The tail lights of our indoor robot need a lens that glows evenly round each rear corner. Sizes are from the robot's middle, at the light's level. The white ABS cover is 3 mm thick and leans in 1.2°. Its tail is 382 mm back, with a radius of 1,496 mm; its sides are 278 mm out, and the corner between has a 46 mm radius. The window starts 190 mm from the middle, runs round the corner and ends on the side, 315 mm back. It is 22 mm high with 3.2 mm corner radii.

A row of red LEDs shines from 9 mm behind the lens, in a trough whose 2.5 mm rim must be glued to the lens's back, outside the window. The lens goes in from inside the cover and no fixing may show. I'd like one part for left and right. 200 a year.

It curves round a corner and is needed 200 times a year, so I print it in translucent resin, standing on its inner end, and save a mould.

The front fills the window with 0.3 mm of play above and below. Its ends run parallel to the corner's diagonal, so it slides straight out from behind; there the gap widens to about 3.5 mm at the outside. A 2 mm flange reaches 5 mm past the window above and below, and about 7 mm along the wall at the slanting ends: enough to glue to the cover's inside and to take the trough's rim on its back.

To serve both sides the lens must be the same when turned over, so it stands upright and ignores the cover's lean. Over the 32 mm high flange that lean makes a wedge of 0.7 mm. I set the flange back far enough to leave 0.1 mm for glue at the top and about 0.8 mm at the bottom. On the outside, the front is only 0.2 mm proud at the window's top edge and as much sunk at the bottom.

CAD program (FreeCAD, mm):

```python
"""Rear lens."""

import math
import FreeCAD as App
import Part
from FreeCAD import Vector

HALF_W, TAIL = 282, 386
SKIRT_Z = 30
TAIL_R, CORNER_R = 1500, 50  # in plan
WALL = 3
DRAFT = 1.2  # the upright walls lean in, to leave the forming tool
LEAN = math.tan(math.radians(DRAFT))
WINDOW_R = 3.2
LIGHT_Z, LIGHT_H = 200, 22
REAR_LIGHT = (190, 315)
LENS_PLAY = 0.3
LENS_LAP = 5
LENS_BACK = 2
LENS_GLUE = 0.1


def end_points(half, reach, radius, corner):
    """The middle of an end's arc, then start, middle and end of its corner."""
    start = math.asin((half - corner) / (radius - corner))
    y = reach - radius + (radius - corner) * math.cos(start)
    return [Vector(0, reach, 0)] + [
        Vector(half - corner + corner * math.sin(a), y + corner * math.cos(a), 0)
        for a in (start, (start + math.pi / 2) / 2, math.pi / 2)
    ]


def plan(inset):
    """The upright walls' outline about the tail at the lights' level, drawn in by inset, as a face on XY."""
    less = inset + (LIGHT_Z - SKIRT_Z) * LEAN
    half = HALF_W - less
    top, start, middle, end = end_points(half, TAIL - less, TAIL_R - less, CORNER_R - less)
    left = Vector(-start.x, start.y, 0)
    edges = [Part.Arc(end, middle, start).toShape(), Part.Arc(start, top, left).toShape()]
    edges += Part.makePolygon([left, Vector(left.x, 0, 0), Vector(half, 0, 0), end]).Edges
    return Part.Face(Part.Wire(edges))


def lens_room(light, grow):
    """The way of a lens through its window, from behind and along the corner's diagonal."""
    (inner_x, outer_y), inset = light, (LIGHT_Z + LIGHT_H / 2 - SKIRT_Z) * LEAN + WALL
    a = Vector(inner_x, TAIL - TAIL_R + math.sqrt((TAIL_R - inset) ** 2 - inner_x**2), 0)
    b = Vector(HALF_W - inset, outer_y, 0)
    across = Vector(-1, 1, 0).normalize()
    width = abs((b - a).dot(across)) + 2 * grow
    height = LIGHT_H + 2 * grow
    room = Part.makeBox(6 * LIGHT_H, width, height, Vector(-2 * LIGHT_H, -width / 2, -height / 2))
    room = room.makeFillet(WINDOW_R + grow, [e for e in room.Edges if e.BoundBox.XLength > 1])
    room.Placement = App.Placement((a + b) * 0.5, App.Rotation(Vector(0, 0, 1), 45))
    return room


LENS_SEAT = WALL + (LIGHT_H / 2 + LENS_LAP) * LEAN + LENS_GLUE
LENS_INSET = LENS_SEAT + LENS_BACK


def band(outer, inner, height=2 * LIGHT_H):
    """What lies between two insets from the wall, about the lights' level."""
    up = Vector(0, 0, height)
    ring = plan(outer).extrude(up).cut(plan(inner).extrude(up))
    return ring.translated(Vector(0, 0, -height / 2))


light = REAR_LIGHT

lens, flange = [
    band(inset, LENS_INSET).common(lens_room(light, grow))
    for inset, grow in ((0, -LENS_PLAY), (LENS_SEAT, LENS_LAP))
]

result = lens.fuse(flange).removeSplitter()
Part.show(result)
```
